- Keeps a positive battery plate from touching its two negative neighbours, holds the acid between them and keeps the stack under pressure.
- Datum: middle of the positive's lower edge, mm. That plate is 155 wide, 116 high, 1.7 thick, and must stand 1.5 above the cell's floor.
- Gap to the negative on each side: 1.05 at the bottom, 1.19 at the top.
- The cell is 162.6 wide at its floor. A strap of the opposite polarity passes 121 above the datum.
- The squeeze should stay between 20 and 30% of free thickness.
- Sulphuric acid of density 1.30; oxygen must be able to cross.
- Yearly need: 21 million. Tool trials come first and need not hold acid.

One piece serves both faces of the plate if it is folded under it, and the fold closes the lower edge, where a loose crumb of paste could bridge two plates. The working material is glass microfibre mat, which soaks up acid yet keeps open pores for oxygen. Felt does for the tool trials. The mat comes from the roll, is drawn over a blade and trimmed.

A free thickness of 1.5 is squeezed by 30% in the 1.05 gap and by 20% in the 1.19 gap, just the range asked. The same 1.5 under the fold sets the plate's height above the floor.

The width is 162.6, the full cell at its floor, so the mat stands 3.8 beyond the plate on each side. It ends 3 above the plate and leaves 2 free below the strap.

The model, in build123d:

```python
"""Separator. Folded tight under a positive plate. Drawn at its free thickness, into the plates that squeeze it."""

import math
from build123d import *

DRAFT = 0.5
SLOPE = math.tan(math.radians(DRAFT))
CASE_Z = 152.5
PITCH = 42.7
PARTITION_T = 1.5
FLOOR_T = 3.5
RIB_H = 0.8
POSITIVES = 7
PLATE_H = 116
POS_T = 1.7
NEG_T = 1.3
MAT_T, MAT_W, MAT_H = 1.5, 162.6, PLATE_H + 3
PLATE_PITCH = (PITCH - PARTITION_T - 2 * (CASE_Z - FLOOR_T) * SLOPE - 2 * RIB_H - NEG_T) / POSITIVES
MAT_GAP = (PLATE_PITCH - POS_T - NEG_T) / 2 + PLATE_H * SLOPE / (2 * POSITIVES)  # at half height: 1.5 squeezed to 1.12
FOLD_R = (POS_T + MAT_GAP - MAT_T) / 2

with BuildPart() as mat:
    with BuildSketch(Plane.YZ):
        for wall, mode in ((MAT_T, Mode.ADD), (0, Mode.SUBTRACT)):
            with Locations((0, MAT_H)):
                SlotOverall(2 * (MAT_H + wall), 2 * (FOLD_R + wall), rotation=90, mode=mode)
    extrude(amount=MAT_W / 2, both=True)
    split(bisect_by=Plane.XY.offset(MAT_H), keep=Keep.BOTTOM)

result = mat.part
```
